Two fore-and-aft beams carry the tank, battery and arms of a spraying quadcopter. 4,000 a year.

Datum: the beam's middle; x outward, y along, z up.

- Frame plates lie on z = ±30. The tank bay begins at x = -15; a clip bracket bears on x = 15, and the arm blocks stand close to it.
- 8 mm threaded posts stand upright at x = -8, y = ±132, ±202 and ±272.
- M4 threads are needed outside at y = ±26, z = ±13; underneath at y = ±16.5; and inside, on the right beam, at y = 215, z = ±16 and y = -75, z = -16 and 8. On the left beam those inside lie at y = -215 and 75.
- The cable pocket of each arm block opens on the outer face round y = ±180. Five lines of up to 8 mm pass through each.
- Hoses and leads up to 8 mm come up from below near y = ±92, up to two at each place.
- Length available: 660 mm.
- Bending at full lift: 476 N m at the middle.
- Wet with pesticide.

The neighbours fix the outside at 60 x 30 mm, so what remains is the wall and the openings. A 2 mm wall in 6061-T6 box gives a section modulus of 5,300 mm3. At the 6 mm hole in the underside near the middle, the worst place, 476 N m makes about 100 MPa against 240 MPa yield.

Stock box needs only sawing to 654 mm, milling and anodising. The walls are too thin to tap, so the M4 places are 6 mm holes for rivet nuts.

Left and right differ only in the inner holes. I drill both sets in every beam, and one part, turned end for end, serves both sides.

The cable windows are 76 x 42 mm with 8 mm corners, centred on the height where bending stress is least. The lines from below each get a round 10 mm hole, which leaves room for a plain round grommet.

The part in FreeCAD (millimetres):

```python
"""Side beam. Its +x wall faces outward; it has the holes of both hands."""

import FreeCAD as App
import Part
from FreeCAD import Vector

BEAM_W, BEAM_H, BEAM_WALL = 30, 60, 2
BEAM_X, CROSS_Y = 160, 312
END_Y = CROSS_Y + BEAM_W / 2
POST_D = 8
POST_INSET = 8
SOCKET_REACH = 40
SIDE_POSTS = (132, 202, CROSS_Y - SOCKET_REACH)
WINDOW_Y, WINDOW_SIZE = 180, (76, 42)  # cable way into the corner block
INLET_X, INLET_Y, INLET_PITCH, INLET_D = 167, 92, 20, 10  # each hose or lead enters the beam from below by a round hole of its own
INLETS = [(INLET_X - BEAM_X, end * INLET_Y + step * INLET_PITCH / 2) for end in (-1, 1) for step in (-1, 1)]
FRAME_NUT_D = 6
BRACKET_HOLES = [(y, z) for y in (-26, 26) for z in (-13, 13)]
RAIL_Y = -75
RAIL_SCREW_ZS = (-16, 8)
BOLT_SCREW_Y = 16.5
BATTERY_Y = 215
GUIDE_SCREW_ZS = (-16, 16)
GUIDE_SCREW_Y = BATTERY_Y
SIDES = (1, -1)


def box_beam(length):
    width, height = BEAM_W - 2 * BEAM_WALL, BEAM_H - 2 * BEAM_WALL
    outside = Part.makeBox(BEAM_W, length, BEAM_H, Vector(-BEAM_W / 2, -length / 2, -BEAM_H / 2))
    bore = Part.makeBox(width, length + 2, height, Vector(-width / 2, -length / 2 - 1, -height / 2))
    return outside.cut(bore)


def window(x, y):
    width, height = WINDOW_SIZE
    box = Part.makeBox(2 * BEAM_WALL, width, height, Vector(x, y - width / 2, -height / 2))
    corners = [e for e in box.Edges if e.BoundBox.XLength > BEAM_WALL]
    return box.makeFillet(8, corners)


def wall_hole(diameter, base, direction):
    return Part.makeCylinder(diameter / 2, 2 * BEAM_WALL, base, direction)


X, Z = Vector(1, 0, 0), Vector(0, 0, 1)
outer, inner = BEAM_W / 2 - BEAM_WALL, -BEAM_W / 2 - BEAM_WALL
bottom = -BEAM_H / 2 - BEAM_WALL

cuts = [Part.makeCylinder(POST_D / 2, BEAM_H + 2, Vector(-POST_INSET, end * y, -BEAM_H / 2 - 1)) for end in SIDES for y in SIDE_POSTS]
cuts += [window(outer, end * WINDOW_Y) for end in SIDES]
cuts += [wall_hole(FRAME_NUT_D, Vector(outer, y, z), X) for y, z in BRACKET_HOLES]
cuts += [
    wall_hole(FRAME_NUT_D, Vector(inner, end * y, z), X)
    for end in SIDES
    for y, zs in ((GUIDE_SCREW_Y, GUIDE_SCREW_ZS), (RAIL_Y, RAIL_SCREW_ZS))
    for z in zs
]
cuts += [wall_hole(INLET_D, Vector(x, y, bottom), Z) for x, y in INLETS]
cuts += [wall_hole(FRAME_NUT_D, Vector(0, end * BOLT_SCREW_Y, bottom), Z) for end in SIDES]

result = box_beam(2 * END_Y).cut(cuts)
Part.show(result)
```
